Our floor robot's water tank is filled through a round hole, and I need the stopper. The hole is 9 mm across in a hard plastic wall 2 mm thick. In use it's on the underside of the tank, with up to 29 mm of water above it, and it mustn't weep.

Take the hole's centre on the wall's outer face as the origin. The wall is the floor of a notch 15.5 mm deep, which a mop pad covers in use. The notch has side walls 9 mm from the hole in +y and 9 mm in -x. In -y there's free floor for 22 mm, up to a round boss. Inside the tank nothing is in the way.

People pull it and push it back before every run, with wet fingers and no tools, and it shouldn't drop out when the tank is carried. Water may hold a little household floor cleaner. Yearly need: 100,000.

The water presses with only 280 Pa, or 0.02 N on the hole, so holding it in is easy. Sealing without effort and getting it out with wet fingers are what matter. Silicone is soft, stands water and cleaner, and can be pressed in one piece.

The barrel is 9.6 mm across, so the 9 mm hole squeezes it by 0.3 mm all round. It keeps that size for 2.6 mm. The last 0.6 mm lies behind the wall and springs out as a bead that holds the plug. From there it tapers to 8.2 mm, so it finds the hole by itself. The barrel is hollow from inside, with a wall of about 2 mm, and gives way easily as it is pushed in.

A 13 mm flange lies on the wall as a stop. From it a tab 5 mm wide and 1.2 mm thick reaches 13.5 mm from the centre in -y, where the floor is free, and a finger can lift it because it stands 1 mm off the wall.

CAD program (build123d, mm):

```python
"""Fill plug."""

from functools import cache
from math import atan2, degrees, hypot
from build123d import *

DRAFT = 0.6
PLUG_D = 9


def outline(*points, r=0):
    """A polygon through the points, whichever way round they run."""
    area = sum(a[0] * b[1] - b[0] * a[1] for a, b in zip(points, points[1:] + points[:1]))
    with BuildSketch() as sketch:
        Polygon(*(points if area > 0 else points[::-1]), align=None)
        if r:
            fillet(sketch.vertices(), r)
    return sketch.sketch


def slot(a, b, width):
    with BuildSketch() as sketch:
        with Locations(((a[0] + b[0]) / 2, (a[1] + b[1]) / 2)):
            SlotCenterToCenter(hypot(b[0] - a[0], b[1] - a[1]), width, rotation=degrees(atan2(b[1] - a[1], b[0] - a[0])))
    return sketch.sketch


def prism(sketch, z0, z1, taper=DRAFT, on=Plane.XY):
    """The sketch extruded from z0 to z1, with draft: it has its size at z0 and narrows toward z1."""
    start, way = on.offset(z0), on.z_dir * (1 if z1 > z0 else -1)
    solids = extrude((start * sketch).faces(), amount=abs(z1 - z0), dir=way, mode=Mode.PRIVATE).solids()
    if taper:
        solids = [s.draft([f for f in s.faces() if abs(f.normal_at().dot(way)) < 0.01], Plane(start.origin, z_dir=way), taper) for s in solids]
    return Part(list(solids))


def pad(*sizes, **more):
    add(prism(*sizes, **more))


def turned(*profile, at=(0, 0), arc=360, start=0):
    """A body of revolution about z through points (r, z); a third number rounds that corner."""
    with BuildSketch(Plane.XZ) as section:
        add(outline(*(p[:2] for p in profile)))
        for p in (p for p in profile if len(p) > 2):
            fillet(section.vertices().sort_by_distance((p[0], p[1], 0))[0], p[2])
    return Pos(*at) * Rot(0, 0, start) * revolve(section.sketch, Axis.Z, arc, mode=Mode.PRIVATE)


@cache
def make_fill_plug():
    r = PLUG_D / 2
    with BuildPart() as part:
        add(turned((0, 0.2), (r - 1.8, 0.2), (r - 1.7, -4.5), (r - 0.4, -4.5), (r + 0.3, -2.6), (r + 0.3, 0), (r + 2, 0), (r + 2, 2.2, 0.8), (0, 2.2)))
        pad(slot((0, 0), (0, -11), 5), 1, 2.2, 0)
    return part.part


result = make_fill_plug()
```
